Design the side rails of a short gravity roller track for crates: two per machine, 40 a year.

Datum: the packing place, on the line of the roller spindles. Thirteen rollers, 60 mm across, stand 100 mm apart, from 410 mm before the datum to 790 mm beyond. Their M12 spindles are nutted outside the rails. The brewery's own track continues at both ends with the same pitch. Crates slide on the roller tops and must not touch the rails.

Floor stands bolt on at 360 before and 740 beyond, and posts for a crate guide at 260 before and 240 beyond, on one rail only. Each takes two M8, 3 mm above and 25 mm below the spindle line.

Full crates weigh 22 kg and are 400 mm long. A roller with its spindle weighs 1.9 kg. Our tumbler takes pieces up to 300 mm long.

Each rail is a beam with 13 spindle holes, resting on stands 1100 mm apart. I cut it by laser from 6 mm mild steel plate, so every hole comes with the outline and the pitch is right without a jig.

The rail is 72 mm high. Its top edge is 22 mm above the spindles, 8 mm below the roller tops, so crates pass clear. It runs 50 mm past the end spindles, half a pitch, and the next track's rollers keep the spacing.

Three full crates and the rollers put about 450 N on each rail between the stands. That is 62 N m, or 15 MPa at a spindle hole, with 0.2 mm of sag.

Spindle holes are 13 mm, bolt holes 9 mm. Both rails get the guide-post holes, so they are one piece. At 1300 mm the rail can't be tumbled. It is screwed down on the router through its bolt holes, chamfered and then painted.

The model, in CadQuery:

```python
"""Conveyor rail."""

import cadquery as cq

CLEAR = {4: 4.5, 5: 5.5, 6: 6.6, 8: 9, 10: 11, 12: 13, 16: 18, 20: 21}
CONVEYOR_Y = [-410 + 100 * k for k in range(13)]
CONVEYOR_Z = 345
CONVEYOR_T = 6
STAND_Y, STAND_BOLT_Z = (-360, 740), (320, 348)
GUIDE_POST_Y = (-260, 240)


def oblong(x, y, thickness, radius):
    """A plate between the limits x and y, with rounded corners."""
    return (
        cq.Workplane("XY")
        .center((x[0] + x[1]) / 2, (y[0] + y[1]) / 2)
        .rect(x[1] - x[0], y[1] - y[0])
        .extrude(thickness)
        .edges("|Z")
        .fillet(radius)
    )


result = (
    oblong((CONVEYOR_Y[0] - 50, CONVEYOR_Y[-1] + 50), (-50, 22), CONVEYOR_T, 4)
    .faces(">Z")
    .workplane(origin=(0, 0, 0))
    .pushPoints([(y, 0) for y in CONVEYOR_Y])
    .hole(CLEAR[12])
    .faces(">Z")
    .workplane(origin=(0, 0, 0))
    .pushPoints([(y, z - CONVEYOR_Z) for y in STAND_Y + GUIDE_POST_Y for z in STAND_BOLT_Z])
    .hole(CLEAR[8])
)
```
